When a spraying drone is folded for transport, each rear arm lies along the body and must be held there without rattling. Design the holder that stands on the body's flank. The datum is a 4.2 mm hole in a flat seat, which is about 20 mm wide and reaches 10.4 mm below the hole and 22 mm above it; a nut can be reached behind it. The folded arm's axis crosses square in front of the hole, 44.4 mm out, and runs about 4 degrees away from the flank and 8.5 degrees downward toward the motor. There the arm wears a soft rubber sleeve, 39 mm outside. Arm and motor weigh about 2.4 kg and hang on a hinge 143 mm away. One hand pushes the arm in and pulls it out, outdoors, in dust and crop chemicals. We need 40,000 a year.

The sleeve is soft, so the holder can be stiff: the rubber gives, and no plastic finger has to flex thousands of times. I mould it in glass-filled nylon as an open ring on a hollow stem.

The bore is 38.6 mm at its middle, 0.4 mm under the sleeve, so the arm does not rattle. The mouth is 37.4 mm, so the rubber yields 0.8 mm a side as it passes. From the middle the bore opens 4 degrees both ways, which releases the mould and suits the arm's 4 degree run away from the flank.

The stem widens from 20 mm at the foot to about 32 mm where it meets the ring, with 3.4 mm walls and an open middle, so there is no thick section to sink. The foot is 16 × 20 mm, and its rounded edges leave a flat face of 16 × 16.8 mm. Turned 8.5 degrees to follow the arm, this face reaches 9.5 mm below the hole and 9.2 mm to each side, so it stays on the flat seat. One M4 screw holds it; an 8 mm hole through the back of the ring lets the screw and driver in.

CAD program (CadQuery, mm):

```python
"""Rear arm cradle. The origin is the middle of the seat's hole, on the seat's face; x points out from the flank, z runs along the arm, and y is roughly up."""

import math
import cadquery as cq

PIN_DRAFT = 0.55
GUARD_D = 39
CRADLE_W = 16
CRADLE_WALL = 3.4
CRADLE_GRIP = 0.2
CRADLE_MOUTH = 37.4


def slope(degrees):
    return math.tan(math.radians(degrees))


def inset(points, by):
    """An anticlockwise outline moved inward."""
    moved = []
    for a, b, c in zip(points[-1:] + points[:-1], points, points[1:] + points[:1]):
        n, m = (cq.Vector(p[1] - q[1], q[0] - p[0]).normalized() for p, q in ((a, b), (b, c)))
        shift = (n + m) * (by / (1 + n.dot(m)))
        moved.append((b[0] + shift.x, b[1] + shift.y))
    return moved


def outline(points, z, radius=0):
    """A closed wire at this level, with its corners at the seat rounded."""
    wire = cq.Wire.makePolygon([cq.Vector(x, y, z) for x, y in points], close=True)
    if radius:
        wire = wire.fillet2D(radius, cq.Workplane(obj=wire).vertices("<X").vals())
    return wire


def drafted(points, height, draft, radius=0):
    """A prism that has this outline at z = 0 and narrows upward."""
    by = height * slope(draft)
    ends = [outline(points, 0, radius), outline(inset(points, by), height, radius and radius - by)]
    return cq.Workplane(obj=cq.Solid.makeLoft(ends, True))


def post(d, height, draft, x):
    """A round post along z, d across at z = 0, narrowing upward."""
    return cq.Workplane(obj=cq.Solid.makeCone(d / 2, d / 2 - height * slope(draft), height, cq.Vector(x, 0, 0)))


drilled = True

reach = 44.4  # From the seat to the folded arm's axis.
bore, half = GUARD_D / 2 - CRADLE_GRIP, CRADLE_W / 2
stem = [(0, -10), (reach, -20), (reach, 20), (0, 10)]
lip = reach + math.sqrt(bore ** 2 - CRADLE_MOUTH ** 2 / 4)
mouth = [
    (lip, -CRADLE_MOUTH / 2),
    (lip + 20, -CRADLE_MOUTH / 2 - 11),
    (lip + 20, CRADLE_MOUTH / 2 + 11),
    (lip, CRADLE_MOUTH / 2),
    (reach, 0),
]
tips = [(lip + 3.5, -30), (lip + 43.5, -30), (lip + 43.5, 30), (lip + 3.5, 30)]

cradle = (
    drafted(stem, half, PIN_DRAFT, 2)
    .cut(drafted(inset(stem, CRADLE_WALL), half, -PIN_DRAFT, 0.4))
    .union(post(2 * (bore + CRADLE_WALL + 0.6), half, PIN_DRAFT, reach))
    .cut(post(2 * bore, half, -4, reach))
    .cut(drafted(mouth, half, -4))
    .cut(drafted(tips, half, -PIN_DRAFT))
    .mirror("XY", union=True)
)
if drilled:
    cradle = cradle.cut(cq.Workplane("YZ", origin=(-1, 0, 0)).circle(4.3 / 2).extrude(reach + 1))
    cradle = cradle.cut(cq.Workplane("YZ", origin=(CRADLE_WALL + 3, 0, 0)).circle(8 / 2).extrude(reach - CRADLE_WALL - 3))

result = cradle
```
